Beginners fly this 23 g quadcopter into walls, and the guard keeps the wall off one propeller. We need 1.2 million a year. Datum: motor axis at floor level, x outward along the arm, mm.

- Propeller: radius 26.7, sweeping z 25.0 to 28.6.
- Motor cup: 8.0 across at z 14.3, 7.8 at z 7.0, flaring above to 9.9 at z 16.6. It narrows to a foot at the floor; inboard, the arm joins it above z 14.4.
- Lug on the cup: centre x 6.0, nose radius 1.7, z 16.5 to 18.0, 1.5° draft, with a 1.4 vertical hole. Above it the upper shell has a 1.0 hole up to z 21.7.
- Room: 34.5 from the axis towards either side of the craft, whose sides lie at 45° to the arm.

Loads: a bump at 1 m/s, and 2.3 N upwards at the rim's middle in a bad landing. Moulds open straight.

A guard that gives and springs back suits a light craft better than a stiff one, so I mould it in PA6. A 1.4 rod bent to 33.3 radius spans 92°, the outward quarter, and clears the blade by 5.9. Balls of 2.4 blunt its ends.

The stem starts low, passes under the blade and rises to the bow at z 25.6. It is a thin flat with a 1.2 wide spine, 3.8 deep at the root. There 2.3 N on a 24 lever gives 55 N mm, or 19 MPa on the spine alone.

A collar with 0.05 play round the cup and a heel against the lug's nose carry the knocks. A 1.2 x 8 screw from below, its head partly sunk in the eye, reaches z 21.6 and keeps the guard in place.

The weak spot is the bow's ends. They bend 5.4 into the blade's path at about 0.7 N, so a side-on bump at full speed will touch it.

The part in build123d (millimetres):

```python
"""Guard."""

import math
from build123d import *

SEAM = 18  # where the shells meet
DRAFT = 1.5
MOTOR_SEAT = SEAM - 10.4
POD_R = 5.0
LUG_AT = 6.0
LUG_WIDTH = 3.4
LUG_BOTTOM = SEAM - 1.5
NECK_R, NECK_TOP = 4.0, SEAM - 3.7  # of the cup, where the guard's collar sits
CUP_OUTSIDE = ((POD_R, SEAM), (4.95, SEAM - 1.4), (NECK_R, NECK_TOP), (3.9, MOTOR_SEAT - 0.6), (1.4, 0))  # ends in the foot
CLEAR_D = 1.4
RECESS_D = 2.5
GUARD_R, GUARD_SPAN, GUARD_Z, ROD_D, BALL_D, BALL_BLEND = 33.3, 92, SEAM + 7.6, 1.4, 2.4, 1.5
STEM_PLAN = ((LUG_AT, 1.45), (21, 1.15), (GUARD_R, 3.3))
STEM_SIDE = ((9, SEAM - 1.6, 1.0), (15, SEAM - 1.2, 0.9), (22, SEAM + 0.4, 0.8), (28, SEAM + 3.2, 0.9), (GUARD_R, GUARD_Z, 1.0))
SPINE_SIDE = ((9, SEAM - 2.6, 3.8), (15, SEAM - 2.0, 3.3), (22, SEAM - 0.2, 3.1), (28, SEAM + 2.9, 2.5), (GUARD_R, GUARD_Z, 1.6))
SPINE_WIDTH = 1.2
COLLAR_WALL, COLLAR_BOTTOM, GUARD_PLAY = 0.8, NECK_TOP - 1.4, 0.05
HEEL_FROM, HEEL_TO, HEEL_TOP = 8.2, 10, SEAM - 0.2
GUARD_SCREW_SEAT = SEAM - 4.4
UP = (Align.CENTER, Align.CENTER, Align.MIN)


def on_arm(angle, along, across=0, z=0):
    """A point given on the arm that points to that angle."""
    return Vector(along, across, z).rotate(Axis.Z, angle)


def both_sides(half):
    """A closed outline from its half on the +y side."""
    return [*((x, -y) for x, y in half), *reversed(half)]


def turned(profile, rounds=()):
    """A solid about z from its (radius, height) profile; rounds: (number of the corner, radius)."""
    with BuildPart() as solid:
        with BuildSketch(Plane.XZ) as section:
            Polygon((0, profile[0][1]), *profile, (0, profile[-1][1]), align=None)
            for corner, radius in rounds:
                fillet(section.vertices().sort_by_distance((*profile[corner], 0))[0], radius)
        revolve(axis=Axis.Z)
    return solid.part


def screw_hole(bottom, seat, top):
    """A clearance hole, with a recess below it for the head."""
    return turned(((RECESS_D / 2, bottom), (RECESS_D / 2, seat), (CLEAR_D / 2, seat), (CLEAR_D / 2, top)))


def stem_side(rows, width):
    """The stem's sweep seen from the side, so wide."""
    lines = [[(x, z + share * depth) for x, z, depth in rows] for share in (0.5, -0.5)]
    with BuildPart() as stem:
        with BuildSketch(Plane.XZ):
            with BuildLine():
                for line in lines:
                    Line((LUG_AT, line[0][1]), line[0])
                    Spline(line, tangents=((1, 0), (1, 1)))
                Line(lines[0][-1], lines[1][-1])
                Line((LUG_AT, lines[0][0][1]), (LUG_AT, lines[1][0][1]))
            make_face()
        extrude(amount=width / 2, both=True)
    return stem.part


with BuildPart() as side:
    add(stem_side(STEM_SIDE, 10))
    with BuildSketch(Plane.XZ):
        Polygon((LUG_AT, COLLAR_BOTTOM), (HEEL_FROM, COLLAR_BOTTOM), (HEEL_TO, STEM_SIDE[0][1]), (HEEL_FROM, HEEL_TOP), (LUG_AT, HEEL_TOP), align=None)
    extrude(amount=5, both=True)
with BuildPart() as spine:
    add(stem_side(SPINE_SIDE, SPINE_WIDTH))
    Box(2 * GUARD_R - 0.6, 2 * SPINE_WIDTH, GUARD_Z + 0.55, align=UP, mode=Mode.INTERSECT)
with BuildPart() as guard:
    # flared stem, with its heel and spine
    with BuildSketch():
        Polygon(*both_sides(STEM_PLAN), align=None)
        Circle(GUARD_R - 0.1, mode=Mode.INTERSECT)
    extrude(amount=GUARD_Z + 1)
    add(side.part, mode=Mode.INTERSECT)
    add(spine.part)
    # the seat of the lug's nose, the eye under the lug, and the collar
    nose = LUG_WIDTH / 2 + GUARD_PLAY
    with Locations((LUG_AT, 0)):
        add(turned(((nose - (SEAM - LUG_BOTTOM) * math.tan(math.radians(DRAFT)), LUG_BOTTOM), (nose, SEAM))), mode=Mode.SUBTRACT)
    with BuildSketch(Plane.XY.offset(LUG_BOTTOM)):
        with Locations((LUG_AT - 1.5, 0)):
            SlotCenterToCenter(3, LUG_WIDTH)
    extrude(amount=COLLAR_BOTTOM - LUG_BOTTOM)
    bore = NECK_R + GUARD_PLAY
    add(turned(((bore + COLLAR_WALL, COLLAR_BOTTOM), (bore + COLLAR_WALL, NECK_TOP))))
    add(turned(((bore, 0), *((r + GUARD_PLAY, z) for r, z in CUP_OUTSIDE[2:0:-1]))), mode=Mode.SUBTRACT)
    with Locations((LUG_AT, 0)):
        add(screw_hole(COLLAR_BOTTOM, GUARD_SCREW_SEAT, LUG_BOTTOM), mode=Mode.SUBTRACT)
    # the bow and its balls
    with BuildSketch(Plane.XZ.rotated((0, 0, -GUARD_SPAN / 2))):
        with Locations((GUARD_R, GUARD_Z)):
            Circle(ROD_D / 2)
    revolve(axis=Axis.Z, revolution_arc=GUARD_SPAN)
    with Locations(*(on_arm(side * GUARD_SPAN / 2, GUARD_R, 0, GUARD_Z) for side in (1, -1))):
        Sphere(BALL_D / 2)
    fillet(guard.faces().filter_by(GeomType.SPHERE).edges().filter_by(GeomType.BSPLINE), BALL_BLEND)

result = guard.part
```
